- 1,200 shelves a year for dry-storage bays. Each holds 25 kg of component trays or wafer boxes, spread over it.
- It takes JEDEC trays, 322.6 × 135.9 mm, two side by side.
- It goes in and out through a doorway 334 mm wide; the bay behind is 533 mm deep.
- Four clips carry it, two on each side, 325 mm apart front to back. They are 3.04 mm thick. Their ledges reach inward from 163.5 to 151.5 mm either side of the bay's centre, and a stop rises 8 mm at each ledge's outer end.
- It must not slide out unless it is first lifted.
- Nitrogen enters at the back and has to fall past the contents to a low outlet.
- Charge must drain from its surface to the clips. It is lifted by hand and wiped with dilute alcohol.

Gas has to fall through a surface that also carries 250 N, so the shelf is a perforated tray. A turret punch suits its 136 equal holes; the 1.21 mm stainless 304 is then folded. Bare metal drains charge.

- **Plan.** 324 mm takes a tray's length and passes the doorway with 5 mm each side. The other way it is 395 mm; two trays need 272 mm.
- **Holes.** They are 8 mm. Through a row of 17, without help from the end flanges, the sheet sees 250 × 324 / 8 / 63 mm³ = 161 MPa, against a yield of about 205 MPa. A stack in the middle bends it more and is to be tested.
- **Sides.** They are 17 mm deep with 10 mm lips turned in. The upright part alone would see 125 × 325 / 8 / 58.3 mm³ = 87 MPa between clips.
- **Notches.** Four, 7 mm wide and deep, drop over the clips, so the shelf must rise 7 mm before it slides.

The model, in CadQuery:

```python
"""Shelf."""

import cadquery as cq

T, BEND_R = 1.21, 1.6  # 18 gauge sheet and its inside bend radius
FOLD = T + BEND_R
UPRIGHT_YS = (125, 450)
SHELF_W = 324
SHELF_L = 395
SHELF_H = 17
SHELF_LIP = 10
CLIP_SPAN = UPRIGHT_YS[1] - UPRIGHT_YS[0]
SHELF_NOTCH = 7  # width and depth; drops over a clip
SHELF_HOLE, SHELF_GRID = 8, (21, 38, 17, 8)  # perforation
UP = (True, True, False)


def block(length, width, height, bottom):
    return cq.Workplane("XY", origin=(0, 0, bottom)).box(length, width, height, centered=UP)


def channel(length, width, depth, lip=0):
    bends = "|X" if lip else "|X and >Z"
    floor = T if lip else 0
    outside = block(length, width, depth, -depth).edges(bends).fillet(FOLD)
    inside = (
        block(length, width - 2 * T, depth - T - floor, floor - depth)
        .edges(bends)
        .fillet(BEND_R)
    )
    body = outside.cut(inside)
    if lip:
        body = body.cut(block(length, width - 2 * lip, 2 * T, -depth))
    return body


def pan(w, h, depth, lip=0):
    """Four flanges; lip turns the two along x inward."""
    ends = channel(h - 2 * FOLD, w, depth).rotate((0, 0, 0), (0, 0, 1), 90)
    return channel(w - 2 * FOLD, h, depth, lip).union(ends)


notches = (
    cq.Workplane("XY", origin=(0, 0, -SHELF_H))
    .rarray(CLIP_SPAN, 1, 2, 1)
    .box(SHELF_NOTCH, SHELF_W, SHELF_NOTCH, centered=UP)
)

result = (
    pan(SHELF_L, SHELF_W, SHELF_H, SHELF_LIP)
    .faces(">Z")
    .workplane(origin=(0, 0, 0))
    .rarray(*SHELF_GRID)
    .hole(SHELF_HOLE, 2 * T)
    .cut(notches)
)
```
